Inside a drone's body, the flight controller has to sit level above a live power distribution board. This part carries it.

1. It rests on four brass pillars, 5.5 mm across flats and tapped M3, at 31 mm from the centre on the +x, -x, +y and -y axes. Their tops are z = 0.
2. The controller weighs 55 g and measures 40 (x) x 54 (y) x 14 mm high. It sits centred on foam tape 36 x 50 x 1 mm.
3. The body's lid is at z = 18 and must not touch the controller.
4. Posts of 6 mm diameter stand at (±43, ±43).
5. Live solder joints and connectors lie below, so the part must not conduct.
6. 60 a year.

Height decides the thickness. Of the 18 mm under the lid, controller and tape take 15. A 2 mm sheet leaves 1 mm of air; a 3 mm sheet would leave none.

Phenolic laminate insulates, which a plate over a live board has to do, and it is stiff enough for 55 g on four pillars. The outline and holes are routed from flat sheet in one setting.

The plate is 72 mm square, so the whole tape has support and 3.3 mm of material remains outside each screw hole. Its corners are rounded to 14 mm and stay well inside the four posts. The holes are 3.4 mm for M3. Button heads on the y axis end 1.1 mm short of the controller's case.

CAD program (CadQuery, mm):

```python
"""Deck."""

import cadquery as cq

M3_CLEAR = 3.4
SHEET = 2
BOARD_SCREW_AT = 31
DECK = 72

deck = (
    cq.Workplane("XY")
    .rect(DECK, DECK)
    .extrude(SHEET)
    .edges("|Z")
    .fillet(14)
)

BOARD_SCREWS = (
    cq.Workplane("XY")
    .polarArray(BOARD_SCREW_AT, 0, 360, 4)
    .circle(M3_CLEAR / 2)
    .extrude(SHEET)
)

result = deck.cut(BOARD_SCREWS)
```
